Design the housing that holds a laser scanner on a patrol robot's sloping bonnet and keeps rain out of the body. We build 100 a year, with no money for moulds.

The bonnet rises 24 degrees to the rear. Datum: the centre of its 124 mm opening, on the gasket's top.
- Tapping screws from below, 3.5 x 13: 56 down-slope and 44 each side; 58 up-slope and 61 each side.
- Scanner: 103 across, 72 high, 0.83 kg, axis vertical, crossing the gasket 1.4 down-slope of the datum. It hangs by its top face, 64 above that point, on two M5 threads 88 apart across the robot. It looks out between 15 and 55 below that face; from 56 to 70 its rim is plain.
- It must see 140 degrees ahead, and 15 up and down.
- A second scanner, 66 across, 0.15 kg, stands on top: two M4 threads in its base, 44 apart fore and aft.

Outdoors, jolts of 3 g.

A sloping foot, a round seal seat and an open front in one piece would need a complex mould. At 100 a year I print it in PA12 and paint it against weather.

The walls are 3 mm. The roof is 4, because it carries both scanners: together 0.98 kg, or 29 N at 3 g. The upper scanner's M4 screws are countersunk from below, so the lower scanner still lies flat against the roof.

The front is open over 46 mm of height, back to 10 mm ahead of the scanner's axis. That leaves about 158 degrees of view. From the middle of the scanner's window, rays at 15 degrees down clear the sill, and those at 15 up just skim the top edge at its corners. A brim stands out 4 mm round the top.

Rain will enter the window, so the seal sits below it. A sleeve round the scanner's plain rim has a groove whose floor lies 2.4 from the rim, so a 3 mm O-ring is squeezed by a fifth. Four bosses, 18 across, take the screws from the bonnet.

The part in CadQuery (millimetres):

```python
"""Scanner pod. A hood over the laser scanner, open to the front.

Drawn in the robot's axes: x runs to the rear, z up from the ground. The brief's datum lies at (-303.7, 0, 460.5).
"""

import cadquery as cq

SKIN = 2
NOSE_X = -423
NOSE_Z = 399
SLOPE = 24
GASKET_FITTED = 1.7
FOAM_FITTED = 2
POD_PLAN, POD_TOP, POD_WALL, POD_WINDOW, POD_JAMB = [(-372, 42), (-335, 72), (-238, 72)], 528, 3, (464, 510), -315
POD_SCREWS = [(u, s * y) for u, y in ((78, 44), (192, 61)) for s in (-1, 1)]
POD_ROOF = 4
LIDAR_X = -305
LIDAR_D = 103
LIDAR_SCREWS = 88
SCANNER_SCREWS = 44
LIDAR_SEAL_Z = 458.5
LIDAR_GROOVE = (2.4, 4)
CLEAR = {3: 3.4, 4: 4.5, 5: 5.5, 6: 6.6, 8: 9}
SIDES = (-1, 1)


def both_sides(half):
    """A symmetric outline from its half at +y."""
    return [(u, -v) for u, v in half] + half[::-1]


def turned(profile):
    """A half section (radius, z), turned about the scanner's axis."""
    return cq.Workplane("XZ", origin=(LIDAR_X, 0, 0)).polyline(profile).close().revolve(360, (0, 0, 0), (0, 1, 0))


BONNET = cq.Location((NOSE_X, 0, NOSE_Z), (0, 1, 0), -SLOPE)
HATCH = BONNET * cq.Location((0, 0, SKIN + FOAM_FITTED))

plan, base = both_sides(POD_PLAN), NOSE_Z
hatch = cq.Plane(HATCH * cq.Location((0, 0, SKIN + GASKET_FITTED)))
under_top, r, (deep, wide) = POD_TOP - POD_ROOF, LIDAR_D / 2, LIDAR_GROOVE

part = (
    cq.Workplane("XY", origin=(0, 0, base))
    .polyline(plan).close()
    .extrude(POD_TOP - base)
    .edges("|Z").fillet(4)
)

room = (
    cq.Workplane("XY", origin=(0, 0, base))
    .polyline(plan).close()
    .offset2D(-POD_WALL, "intersection")
    .extrude(under_top - base)
)
sill = (
    cq.Workplane("XY")
    .box(POD_JAMB + POD_WALL - plan[0][0], 200, 100, centered=(False, True, False))
    .translate((plan[0][0], 0, POD_WINDOW[0] - POD_WALL))
)
bosses = cq.Workplane(hatch).pushPoints(POD_SCREWS).circle(9).extrude(26)
part = part.cut(room.cut(sill).cut(bosses))

# everything under the hatch goes
part = part.cut(cq.Workplane(hatch).rect(600, 400).extrude(-200))

low, high = LIDAR_SEAL_Z - wide / 2, LIDAR_SEAL_Z + wide / 2  # a sleeve round the scanner keeps rain out of the shell
part = part.union(turned([
    (0, low - 2), (r + deep + 2, low - 2), (r + deep + 2, high + 1),
    (r + 2.5, high + 3), (r + 2.5, under_top), (0, under_top),
]))
part = part.cut(turned([
    (0, base), (r + 0.6, base), (r + 0.6, low), (r + deep, low),
    (r + deep, high), (r + 0.6, high), (r + 0.6, under_top), (0, under_top),
]))

window = (
    cq.Workplane("XY")
    .box(100, 200, POD_WINDOW[1] - POD_WINDOW[0], centered=(False, True, False))
    .translate((POD_JAMB - 100, 0, POD_WINDOW[0]))
)
part = part.cut(window)

brim = (
    cq.Workplane("XY", origin=(0, 0, POD_TOP))
    .polyline(plan).close()
    .offset2D(4, "intersection")
    .extrude(-3)
    .edges("|Z").fillet(6)
)
part = part.union(brim)

# pod screws, from the hatch up into the bosses
part = part.cut(cq.Workplane(hatch).pushPoints(POD_SCREWS).circle(2.8 / 2).extrude(12.5))

part = (
    part.copyWorkplane(cq.Workplane("XY", origin=(LIDAR_X, 0, POD_TOP)))
    .pushPoints([(0, s * LIDAR_SCREWS / 2) for s in SIDES])
    .hole(CLEAR[5], POD_ROOF)
)

# scanner screws, countersunk from under the roof
part = (
    part.copyWorkplane(cq.Workplane(cq.Plane((LIDAR_X, 0, under_top), (1, 0, 0), (0, 0, -1))))
    .pushPoints([(s * SCANNER_SCREWS / 2, 0) for s in SIDES])
    .cskHole(CLEAR[4], 2 * (1.12 * 4 + 0.1), 90, depth=7)
)

result = part
```
